A tracked field machine stands on two track frames. Beams across the machine join them and carry the turning upper body. Heights are from the floor, widths from the machine's middle.

- At each end a leg comes up at 45 degrees from the track frame. Legs are 80 mm wide along the machine and 40 mm thick. Their centrelines meet the beam's at 181 mm out and 324 mm up.
- The beams' tops lie level at 344 mm. The middle two carry a steel plate 390 mm across, whose edge crosses them about 140 mm out. At one end of each, a lug on the plate runs on to about 200 mm out, over the joint with the leg.
- Keep the space below 280 mm free for mud to pass.
- On rough ground one beam may carry the whole upper body, 900 kg. The ground then pushes up with 4.4 kN at each track's middle, 400 mm out.
- It works in mud and water.
- 800 a year.

The beam bends most where the plate's edge crosses it, 140 mm out: 4.4 kN x 260 mm = 1,144 N m.

I use 80 x 40 x 4 mm tube in S235, lying flat. It matches the legs' section, so each joint closes all round with one weld and keeps mud out. The plate's two lugs cover the top seams of two joints, so these are welded and ground flush before the plate goes on. Flat, its section modulus is about 10,700 mm³, which gives 107 MPa. A jolt of twice the load still stays under the 235 MPa yield. Standing on edge it would be stronger, but its underside would drop from 304 to 264 mm, into the space kept for mud.

Both ends are sawn at 22.5 degrees from square, half of the legs' 45 degrees, so that the cut faces of beam and leg have the same size. The centreline is 362 mm long, the top about 379 mm and the underside 345 mm. A saw does all of it, and the four beams are alike.

CAD program (OpenSCAD, mm):

```openscad
// Cross beam. x runs across the machine along the beam's centreline and z up; the origin is at one end, 324 above the floor and 181 out from the machine's middle.

$fn = 96;

GAUGE = 800;
BELT_T = 18;
LUG_H = 22;
WHEEL_D = 130;
WHEEL_Z = LUG_H + BELT_T + WHEEL_D / 2;
BEAM = [60, 60, 4];
BEAM_Z = WHEEL_Z + BEAM[1] / 2;
CROSS = [80, 40, 4];
CROSS_Z = 324;
LEG_Y = GAUGE / 2 - BEAM[0] / 2;
LEG_SLOPE = 45;
LEG_L = (CROSS_Z - BEAM_Z) / sin(LEG_SLOPE);
CROSS_HALF = LEG_Y - LEG_L * cos(LEG_SLOPE);

module rectangle(width, height, radius) {
    offset(r = radius)
        square([width - 2 * radius, height - 2 * radius], center = true);
}

// Hollow section to EN 10219.
module box_section(width, height, wall) {
    difference() {
        rectangle(width, height, 2 * wall);
        rectangle(width - 2 * wall, height - 2 * wall, wall);
    }
}

// Cuts a tube along x off at 0 and at length; each cut leans by its angle from square, seen along y.
module mitred(length, start, end, size) {
    z = size[1];
    intersection() {
        children();
        rotate([90, 0, 0])
            linear_extrude(2 * size[0], center = true)
                polygon([
                    [-z * tan(start), -z],
                    [length - z * tan(end), -z],
                    [length + z * tan(end), z],
                    [z * tan(start), z]
                ]);
    }
}

module cross_beam() {
    mitred(2 * CROSS_HALF, -LEG_SLOPE / 2, LEG_SLOPE / 2, CROSS)
        translate([-CROSS[1], 0, 0])
            rotate([90, 0, 90])
                linear_extrude(2 * CROSS_HALF + 2 * CROSS[1])
                    box_section(CROSS[0], CROSS[1], CROSS[2]);
}

cross_beam();
```
